- The right front foot of a line-following robot. It slides on the floor and sets the height of the line sensors.
- Datum: floor, robot's centre line, and front edge of the sensor board.
- Sensor board: 1 mm thick, 19 mm front to back, underside 3.7 mm above the floor, end 33 mm off centre.
- Outermost sensor: under the board, 28 mm off centre, 5 mm behind the front edge, 1.7 mm tall. It must see the floor.
- An M2 screw enters from below, 18.5 mm off centre and 14.5 mm behind the front edge. Its head is 4 mm wide and 0.6 mm high.
- A boom lies on the board up to 24 mm off centre; its top is 7.5 mm above the floor.
- Load: about 0.3 N, sliding at 3 m/s over joints up to 1 mm high.
- It wears, so it must come off at the trackside.
- 5 a year.

Sliding over 1 mm joints calls for a rocker, not a flat foot. The runner has a 20 mm radius and touches the floor 17.5 mm behind the board's front edge, over a 4.5 mm width.

The body is a 36 × 11.2 × 5 mm PETG block. A slot takes the board's end with 0.3 mm play in height, and its floor is level with the board's underside, so floor contact sets the sensor height. An 8 × 6.4 mm window opens below the outermost sensor.

A lug reaches inward under the board to the screw, which draws it up tight. The head is sunk in the lug and stays 1.9 mm off the floor. Undo that one screw and the skid slides off sideways.

It prints on its outer side. The slot then opens upward, and the runner's outer flank leans at 45°, so it needs no support.

CAD program (CadQuery, mm):

```python
"""Right skid, in its place on the robot, which drives toward -x with its right side at +y.

The origin is on the floor, on the centre line, under the wheels' axle; the front edge of the sensor board (the bar) is at x = -168.5.
"""

import math

import cadquery as cq

TYRE_D = 22
AXLE_Z = TYRE_D / 2
MOTOR_D = 15
BOARD_TOP = AXLE_Z - MOTOR_D / 2
SCREW_HOLE_D = 2.2
WAFER_HEAD_D = 4
BOOM_T = 4
BOOM_REBATE = 1.2  # lifts the sensors 2 mm off the floor
BOOM_TOP = BOARD_TOP + BOOM_T
BAR_X = (-168.5, -149.5)
BAR_SCREW = (-154, 18.5)
BAR_W, BAR_T = 66, 1  # its ends lie in the skids
SENSOR_X = -163.5
BAR_TOP = BOARD_TOP + BOOM_REBATE
BAR_Z = BAR_TOP - BAR_T
SKID_X, SKID_Y, SKID_T, SKID_EDGE = (-171, -135), (24.2, 35.4), 5, 1
SKID_PLAY, SKID_UNDERCUT = 0.15, 1.4
RUNNER_X, RUNNER_R, RUNNER_W = -151, 20, 4.5
SENSOR_WINDOW = (8, 6.4)
LUG_W, LUG_T, LUG_SEAT_D = 9, 2.2, WAFER_HEAD_D + 0.4
SKID_SOLE = BOOM_TOP - SKID_T

length, width, sole = SKID_X[1] - SKID_X[0], SKID_Y[1] - SKID_Y[0], SKID_SOLE
skid = (
    cq.Workplane("XY", origin=(SKID_X[0], SKID_Y[0], sole))
    .box(length, width, SKID_T, centered=False)
    .edges("|X").edges("<Z").edges(">Y").chamfer(SKID_UNDERCUT)
    .edges("|Y").fillet(SKID_EDGE)
)

# Runner, a rocker that falls away toward the outer edge
half_chord = math.sqrt(RUNNER_R**2 - (RUNNER_R - sole) ** 2)
runner = (
    cq.Workplane("XZ", origin=(RUNNER_X, SKID_Y[0], 0))
    .moveTo(-half_chord, sole)
    .threePointArc((0, 0), (half_chord, sole))
    .close()
    .extrude(-(RUNNER_W + sole))
)
slope = (
    cq.Workplane("YZ", origin=(RUNNER_X, SKID_Y[0] + RUNNER_W, 0))
    .polyline([(0, 0), (sole, 0), (sole, sole)])
    .close()
    .extrude(RUNNER_R, both=True)
)
skid = skid.union(runner.cut(slope))

# Slot for the bar's end, and a window under its outermost sensor
slot = cq.Workplane("XY", origin=(sum(BAR_X) / 2, SKID_Y[0], BAR_Z)).box(
    BAR_X[1] - BAR_X[0] + 2 * SKID_PLAY,
    BAR_W / 2 - SKID_Y[0],
    BAR_T + 2 * SKID_PLAY,
    centered=(True, False, False),
)
window = cq.Workplane("XY", origin=(SENSOR_X, SKID_Y[0], 0)).box(
    *SENSOR_WINDOW, BAR_Z, centered=(True, False, False)
)
skid = skid.cut(slot).cut(window)

# Lug, which the bar's screw draws up against the bar; the head is sunk in it
lug_length = SKID_Y[0] - BAR_SCREW[1] + LUG_SEAT_D / 2 + 1.2
lug = (
    cq.Workplane("XY", origin=(BAR_SCREW[0], SKID_Y[0] - lug_length, BAR_Z - LUG_T))
    .box(LUG_W, lug_length, LUG_T, centered=(True, False, False))
    .edges("|Z").edges("<Y").fillet(LUG_W / 3)
    .faces("<Z").workplane(origin=(*BAR_SCREW, 0))
    .cboreHole(SCREW_HOLE_D, LUG_SEAT_D, sole - (BAR_Z - LUG_T))
)

result = skid.union(lug)
```
